Two 5 mm acrylic decks in a hand-cranked printer must stay 16 mm apart, face to face, and must not shift sideways against each other. At each of four places both decks have the same cross-shaped opening, 16.3 mm long each way with bars 5.3 mm wide, one above the other. A lift screw can push the lower deck up against the upper with 120 N, in the worst case all through one spacer; the decks are lowered on from above, the air is damp, and 80 spacers are needed a year.

The spacer must set a distance and stop two decks from sliding, and the openings already offer a way to do both without screws. I make a 16 mm cube with a cross tenon on each end.

The tenons are 16 mm long with 5 mm bars, so they have 0.3 mm of play. Each is 5 mm high and ends flush with the deck's far face. A cross locates in both directions and cannot turn. Chamfers of 0.5 mm on the ends help the deck find four spacers at once.

The decks rest on the corners beside the cross, about 110 mm² in all. At 120 N that is 1.1 MPa, little for PETG.

It is printed upright, so the two shoulders come out parallel. The lower corners overhang the tenon and need support.

The part in CadQuery (millimetres):

```python
"""Deck spacer."""

import cadquery as cq

LEAD_IN = 0.5
SHEET = 5
LOWER_DECK, UPPER_DECK = 86, 107
LOWER_TOP = LOWER_DECK + SHEET
SPACER = 16
SPACER_BAR = 5
ON_BASE = (True, True, False)


def cross(length, bar):
    return cq.Sketch().rect(length, bar).rect(bar, length).clean()


gap = UPPER_DECK - LOWER_TOP
pegs = (
    cq.Workplane("XY", origin=(0, 0, -SHEET))
    .placeSketch(cross(SPACER, SPACER_BAR))
    .extrude(gap + 2 * SHEET)
)
spacer = (
    cq.Workplane("XY")
    .box(SPACER, SPACER, gap, centered=ON_BASE)
    .edges("|Z")
    .chamfer(1.5)
    .union(pegs)
    .faces("<Z or >Z")
    .edges()
    .chamfer(LEAD_IN)
)

result = spacer
```
